Needle bearings in a truck's steering joint are greased once, for life. This ring closes the gap between a bearing's mouth and the steel arm that it rocks on. Heights are along the arm, from the joint's centre.

1. Arm: a seat of 13.6 mm diameter from 12.0 to 13.4 mm, with a 0.5 mm radius at its root. Below it is a flat shoulder of 16 mm diameter; above it, a 13 mm journal, over which the ring is pushed on.
2. Bearing mouth: a flat steel ring at 14.5 mm, from 13.8 to 17.4 mm in diameter. It rocks up to 30 degrees each way against the arm.
3. The ring must stay put on the arm and slide on the bearing.
4. Drag: no more than 0.1 N m.
5. Grease inside; water, grit and oil mist outside.
6. 200,000 a year.

Only 2.5 mm lies between shoulder and bearing, and drag must stay low, so a thin lip does the sealing instead of a squeezed solid ring.

Nitrile rubber stands the grease and oil. The 13.0 mm bore stretches by 0.6 mm on its seat, which holds it there. Its foot is 1.1 mm thick and 16 mm across, like the shoulder. A 0.5 mm chamfer in the bore clears the radius at the seat's root.

From the foot the lip leans outward, thinning from about 0.9 to 0.6 mm. As moulded it reaches 14.9 mm, so the bearing bends it down by 0.4 mm, with 1.4 mm of room above the foot.  I estimate 9 N of contact force; at 8 mm radius, even a friction of 1 gives only 0.07 N m.

The ring is compression moulded and parted behind the sealing edge, which keeps flash off it. The lip is thin enough to strip out.

The part in FreeCAD (millimetres):

```python
"""Seal."""

import FreeCAD as App
import Part
from FreeCAD import Vector

CUP_TOP = 23.5
CUP_L = 9
CUP_MOUTH = CUP_TOP - CUP_L
ROOT_R = 0.5
SEAL_FOOT, SEAL_SEAT_D, SEAL_SEAT_END = 12, 13.6, 13.4
SEAL_D, SEAL_BASE = 16, 1.1
SEAL_LIP_D, SEAL_LIP_ROOT, SEAL_LIP_TIP = 15.4, 0.9, 0.4
SEAL_SQUEEZE, SEAL_GRIP = 0.4, 0.3


def seal_section():
    """(radius, height) round the seal, from the foot of its bore, which clears the root of the seat."""
    bore, rim, lip = SEAL_SEAT_D / 2 - SEAL_GRIP, SEAL_D / 2, SEAL_LIP_D / 2
    base, tip = SEAL_FOOT + SEAL_BASE, CUP_MOUTH + SEAL_SQUEEZE
    return [(bore, SEAL_FOOT + ROOT_R), (bore + ROOT_R, SEAL_FOOT), (rim, SEAL_FOOT), (rim, base), (bore + SEAL_LIP_ROOT, base),
            (lip + SEAL_LIP_TIP, tip - SEAL_LIP_TIP), (lip, tip), (bore, SEAL_SEAT_END)]


points = [Vector(r, 0, z) for r, z in seal_section()]
section = Part.Face(Part.makePolygon(points + points[:1]))
seal = section.revolve(Vector(0, 0, 0), Vector(0, 0, 1), 360)

result = seal
Part.show(result)
```
